When a 600 A load-break switch closes, a 22 mm rod rises into this live socket; when it opens, the arc is to start at the socket's lip, in SF6. With heights taken upward from the lip, the rod's tip stops at 25 mm, and a bought spring contact band for that rod, 18 mm tall and needing a 24 mm seat, should touch it between 9 and 13 mm. An insulating resin lid is cast round the socket from 40 to 92 mm and alone holds it against about 80 N of rod friction, and a flat copper bar 6 mm thick and 40 mm wide with a 13 mm hole is fastened on top at 95 mm; the yearly number is 600.

The lip is heated by arcs and must go on holding the contact band, so the material is CuCr1Zr, which keeps its hardness at temperatures that soften pure copper. The body is round throughout, so it is turned, then silver-plated for the band and the bar joint. The lip is a ring of fingers, turned and slit by itself and pressed on the body.

With its ring, the socket is 32 mm across and 95 mm long. A 23 mm bore, 36 mm deep, leaves 11 mm above the rod's tip. The band sits in a 24 mm seat behind the fingers' tips, a lip 1.8 mm high, which stops the rod from dragging it out. The wall round the seat is 28 mm outside and the weakest section for current: 600 / 163 = 3.7 A/mm². So short a neck makes only about 1 W of heat.

The fingers keep the arc off the band. A plain 23 mm lip would clear the rod by 0.5 mm all round, and the rod would last touch the band, 9 mm up, so each opening under load would start its arc on the band's thin metal. The twelve CuCr1Zr fingers close to 21 mm when free, and so let go of the rod 9 mm after the band does. Their first 4 mm are tungsten-copper, electron-beam welded on before the ring is turned, because brazing would soften the springs.

The fingers are 1 mm thick and free over 30 mm, so the rod bends them to only about 110 MPa, and each presses on it with about 5 N. They stand 1 mm clear of the wall round the band, which stays rigid. The ring is no wider than the 32 mm body and ends against a shoulder at 38 mm, below the resin.

A waist of 26 mm, between 48 and 60 mm up, fills with resin and keys the socket in the lid. The fingers add 12 × 5 × 0.3 = 18 N to the 80 N of friction, and 98 N on its 273 mm² shoulder is only 0.4 MPa.

The top stands 3 mm above the resin, so the bar is clamped on copper. Its M12 hole is 24 mm deep and ends well short of the bore.

The model, in FreeCAD:

```python
"""Fixed contact. A socket with a contact band; the sprung fingers of its lip take the arc."""

import FreeCAD as App
import Part
from FreeCAD import Vector

BAND_H = 18
BAND_LIP = 2
CONTACT_D = 22
CUP_Z = (770, 865)
FINGERS = 12  # drawn as the rod holds them open; free, they close to 21 mm
FINGER_BORE = 30
FINGER_L = 30
FINGER_SLIT = 1
FINGER_TIP = 1.8  # height of the lip; the first 4 mm of the fingers are tungsten-copper
BAND_WALL_D = 28  # outside of the wall round the band


def drill(shape, d, span):
    return shape.cut(Part.makeCylinder(d / 2, span[1] - span[0], Vector(0, 0, span[0])))


def turn(profile):
    """A profile of (diameter, z) revolved about z."""
    points = [Vector(d / 2, 0, z) for d, z in profile]
    face = Part.Face(Part.makePolygon(points + points[:1]))
    return face.revolve(Vector(0, 0, 0), Vector(0, 0, 1), 360)


CUP = [(28, 0), (32, 2), (32, 48), (26, 51), (26, 57), (32, 60), (32, CUP_Z[1] - CUP_Z[0])]
CUP_BORE = CONTACT_D + 1
CUP_DEPTH = 36

top = CUP[-1][1]
socket = turn([(0, 0), *CUP, (0, top)])
gap = Part.makeCylinder(FINGER_BORE / 2, FINGER_L + 1 - FINGER_TIP, Vector(0, 0, FINGER_TIP))
socket = socket.cut(drill(gap, BAND_WALL_D, (BAND_LIP, FINGER_L + 1)))  # the finger ring is pressed on above the gap; ring and body are drawn as one
socket = drill(socket, CONTACT_D, (0, FINGER_TIP))
socket = drill(socket, CUP_BORE, (BAND_LIP, CUP_DEPTH))
socket = drill(socket, CONTACT_D + 2, (BAND_LIP, BAND_LIP + BAND_H))
socket = drill(socket, 12, (top - 24, top))

saw = Part.makeBox(40, FINGER_SLIT, FINGER_L, Vector(-20, -FINGER_SLIT / 2, 0))
saw = drill(saw, FINGER_BORE - 1, (BAND_LIP - 0.1, FINGER_L))  # spares the wall round the band
for _ in range(FINGERS // 2):
    socket = socket.cut(saw)
    saw.rotate(Vector(0, 0, 0), Vector(0, 0, 1), 360 / FINGERS)

result = socket
Part.show(result)
```
